A swivel castor of a 19 kg indoor robot is taller than the space under its chassis plate. This part holds it above the plate, while its wheel swings through a slot.

Measured from the plate's top face, at the castor's swivel axis:

- The castor's mounting face lies 44 mm up. Its M8 stem is 15 mm long and takes a lock nut 9.2 mm high.
- The wheel, 50 x 18 mm, trails by 22 mm and must swing all the way round. It sweeps a radius of 48 mm.
- The plate has four M4 threads, 66 mm to each side and 14 mm ahead and behind.
- Axles beside it limit the part to 147 mm across.
- Load: 190 N upward from the wheel, if the whole robot lands on it.

Needed: 3,000 a year.

The wheel has to swing out ahead and behind, so the part can only stand at its sides. That makes it a hat: two feet, two walls and a top, laser-cut from 2.28 mm steel, bent four times and zinc-plated. No die is needed.

The walls stand 102 mm apart inside, which leaves 3 mm round the sweep. The feet end 73 mm from the middle, just short of the axles, and take M4 screws through 4.5 mm holes. The underside of the top lies at 44 mm, with an 8.4 mm hole for the stem; the stem has ample length left for its nut.

It is 48 mm long. Across the stem hole 39.6 mm of that remain. Taken as a simply supported beam with the wheel trailing to one side, 190 N x 74/104 x 52 mm gives about 205 MPa there, close to where this steel yields; the walls and feet hold its ends stiffly, which takes off up to a third.

The part in CadQuery (millimetres):

```python
"""Castor bridge, drawn in its place in the robot: z = 0 is the floor, the plate's top face lies at z = 26, and the castor's swivel axis at x = 125, y = 0."""

import cadquery as cq

MEDIUM = 2.28
CLEAR = {2: 2.2, 2.5: 2.9, 3: 3.4, 4: 4.5, 5: 5.5, 6: 6.6, 8: 9}  # clearance holes by thread
CHASSIS_TOP = 26
CASTOR_X = 125
CASTOR_H = 70
CASTOR_STEM = 8
BRIDGE_HALF, BRIDGE_FOOT, BRIDGE_SCREW_Y, BRIDGE_SCREWS = 51, 73, 66, (CASTOR_X - 14, CASTOR_X + 14)
BRIDGE_POINTS = [(x, BRIDGE_SCREW_Y * side) for x in BRIDGE_SCREWS for side in (1, -1)]


def hat(half, foot, low, high, thickness):
    """The outline of a hat section: so wide inside, standing on low, with the underside of its top at high."""
    right = [
        (half, high),
        (half, low),
        (foot, low),
        (foot, low + thickness),
        (half + thickness, low + thickness),
        (half + thickness, high + thickness),
    ]
    return right + [(-y, z) for y, z in reversed(right)]


def bends(edges):
    """The edges at the bends, without those at the ends of the feet."""
    return edges.filter(lambda e: abs(e.Center().y) < BRIDGE_SCREW_Y)


bridge = (
    cq.Workplane("YZ")
    .workplane(offset=CASTOR_X - 24)
    .polyline(hat(BRIDGE_HALF, BRIDGE_FOOT, CHASSIS_TOP, CASTOR_H, MEDIUM))
    .close()
    .extrude(48)
)

# inside of the bends, then outside
bridge = bends(bridge.edges("|X")).edges("not (<Z or >Z)").fillet(MEDIUM)
bridge = bends(bridge.edges("|X")).edges("<Z or >Z").fillet(2 * MEDIUM)

stem_hole = cq.Workplane("XY").center(CASTOR_X, 0).circle((CASTOR_STEM + 0.4) / 2).extrude(CASTOR_H + 10)
screw_holes = cq.Workplane("XY").pushPoints(BRIDGE_POINTS).circle(CLEAR[4] / 2).extrude(CHASSIS_TOP + 10)

result = bridge.cut(stem_hole).cut(screw_holes)
```
